This piece screws into a flameproof box and carries the rest of a cable gland. Datum: the wall's outside; plus points to the cable.

- Wall: M20 x 1.5-6H. Our thread needs eight full turns. A 24 mm spanner pulls it up with 15 N m.
- Inner seal: rubber rim 18.4 mm across and 5.4 mm long. Its snout, 15.2 mm wide at the root, reaches 8 mm toward the box and swells on thick cables.
- Armour cone: 17.9 mm spigot, 1 mm long, then a shoulder sloping 30° from the face up to 19.2 mm. It must stop on metal with the spigot's front at +10.8, the rim squeezed to 5.0.
- Clamping ring: 19.2 mm outside, enters the cable end.
- Sleeve: smooth 22.2 mm mouth standing at +7.3 to +9.9, its M22 x 1 thread 6.2 mm further in. A 20 x 1 O-ring seals in the mouth.

Loads: 30 bar inside; 4.5 kN between sleeve thread and cone; 3 kA for 1 s. Outdoors. 20,000 a year.

Brass carries the fault current and turns fast, so I turn this from round bar from both ends, mill the flats and nickel-plate it.

- The entry thread is 15 mm long. Less a 1.5 mm relief and a 1.3 mm chamfer, 12.2 mm remain, or 8.1 turns.
- The seal sits at +5.8 in an 18 mm bore. A 16 mm bore in front gives the snout room to swell.
- The cone's stop slopes at 30° from +11.8, so the cone centres as it lands.
- The O-ring groove is 20.7 mm across and 1.4 mm wide. Under the sleeve's mouth that leaves 0.75 mm for the 1 mm cord. Plain ribs stand on both sides.
- The M22 x 1 thread runs to +22, which leaves 5.9 mm of overlap, chamfer included, with the sleeve furthest out.
- The cable end is bored 19.3 mm to guide cone and ring. At the groove's end 44 mm² remain, so 4.5 kN gives about 100 MPa.

The model, in OpenSCAD:

```openscad
// Entry body.

$fn = 96;

FLATS = 24;  // spanner size, ISO 272
CORNERS_D = 26;  // the hexagon's corners are turned off
HEX_SLOPE = tan(30);
SEAT_SLOPE = tan(30);  // the stop centres the cone
EDGE = 0.3;
FINE_EDGE = 0.2;
ROOT_R = 0.5;
LEAD_IN = 0.7;
ENTRY_D = 20;
ENTRY_L = 15;  // for the eight of IEC 60079-1
ENTRY_LEAD_IN = 1.3;
RELIEF_D = 17.8;
RELIEF_L = 1.5;
BODY_HEX_L = 4;
BODY_FACE_D = 23;
LAND_D = 21.3;
LAND_END = 9.9;
RIB_START = 10.3;
GROOVE_D = 20.7;  // between two plain ribs of the thread's diameter
GROOVE_START = 10.8;
GROOVE_END = 12.2;
BODY_THREAD_D = 22;
BODY_END = 22;
ENTRY_BORE = 15;
ENTRY_BORE_END = -0.5;
SWELL_BORE = 16;  // room for the inner seal as a thick sheath stretches it
SWELL_START = 0.5;
SEAL_BORE = 18;
SEAT_Z = 5.8;
CLAMP_BORE = 19.3;  // guides the cone and backs the clamping ring's mouth
RIM_L = 5.4;
INNER_SQUEEZE = 0.4;  // of the rim; then the cone sits on metal, whatever the cable
SPIGOT_D = SEAL_BORE - 0.1;
SPIGOT_L = 1;
CONE_Z = SEAT_Z + RIM_L;
STOP_Z = CONE_Z + SPIGOT_L + (SEAL_BORE - SPIGOT_D) / 2 * SEAT_SLOPE - INNER_SQUEEZE;
eps = 0.01;

// The length of a slope between two diameters.
function rise(wide, narrow, slope) = (wide - narrow) / 2 * slope;

stop_end = STOP_Z + rise(CLAMP_BORE, SEAL_BORE, SEAT_SLOPE);

// A solid turned from a half section through [diameter, z] points, closed along the axis.
module turned(points) {
    rotate_extrude()
        polygon(concat(
            [[0, points[0][1]]],
            [for (p = points) [p[0] / 2, p[1]]],
            [[0, points[len(points) - 1][1]]]
        ));
}

// Hexagon with turned corners
module hexagon() {
    intersection() {
        translate([0, 0, -eps])
            linear_extrude(BODY_HEX_L + 2 * eps)
                circle(r = FLATS / 2 / cos(30), $fn = 6);
        turned([
            [FLATS, 0],
            [CORNERS_D, rise(CORNERS_D, FLATS, HEX_SLOPE)],
            [CORNERS_D, BODY_HEX_L - rise(CORNERS_D, BODY_FACE_D, HEX_SLOPE)],
            [BODY_FACE_D, BODY_HEX_L]
        ]);
    }
}

module shank() {
    turned(concat(
        // Entry thread with its relief
        [
            [ENTRY_D - 2 * ENTRY_LEAD_IN, -ENTRY_L],
            [ENTRY_D, -ENTRY_L + ENTRY_LEAD_IN],
            [ENTRY_D, -RELIEF_L],
            [RELIEF_D, -RELIEF_L],
            [RELIEF_D, BODY_HEX_L / 2],
            [LAND_D + 2 * ROOT_R, BODY_HEX_L / 2]
        ],
        // Land and thread for the sleeve
        [for (a = [270:-15:180])
            [LAND_D + 2 * ROOT_R * (1 + cos(a)), BODY_HEX_L + ROOT_R * (1 + sin(a))]],
        [
            [LAND_D, LAND_END],
            [BODY_THREAD_D, RIB_START]
        ],
        // O-ring groove
        [
            [BODY_THREAD_D, GROOVE_START],
            [GROOVE_D, GROOVE_START],
            [GROOVE_D, GROOVE_END],
            [BODY_THREAD_D, GROOVE_END]
        ],
        [
            [BODY_THREAD_D, BODY_END - LEAD_IN],
            [BODY_THREAD_D - 2 * LEAD_IN, BODY_END]
        ]
    ));
}

// Cable bore, the seal's room and seat, and the cone's stop
module bore() {
    turned([
        [ENTRY_BORE + 2 * EDGE, -ENTRY_L - eps],
        [ENTRY_BORE + 2 * EDGE, -ENTRY_L],
        [ENTRY_BORE, -ENTRY_L + EDGE],
        [ENTRY_BORE, ENTRY_BORE_END],
        [SWELL_BORE, SWELL_START],
        [SWELL_BORE, SEAT_Z - FINE_EDGE],
        [SWELL_BORE + 2 * FINE_EDGE, SEAT_Z],
        [SEAL_BORE, SEAT_Z],
        [SEAL_BORE, STOP_Z],
        [CLAMP_BORE, stop_end],
        [CLAMP_BORE, BODY_END - EDGE],
        [CLAMP_BORE + 2 * EDGE, BODY_END],
        [CLAMP_BORE + 2 * EDGE, BODY_END + eps]
    ]);
}

difference() {
    union() {
        hexagon();
        shank();
    }
    bore();
}
```
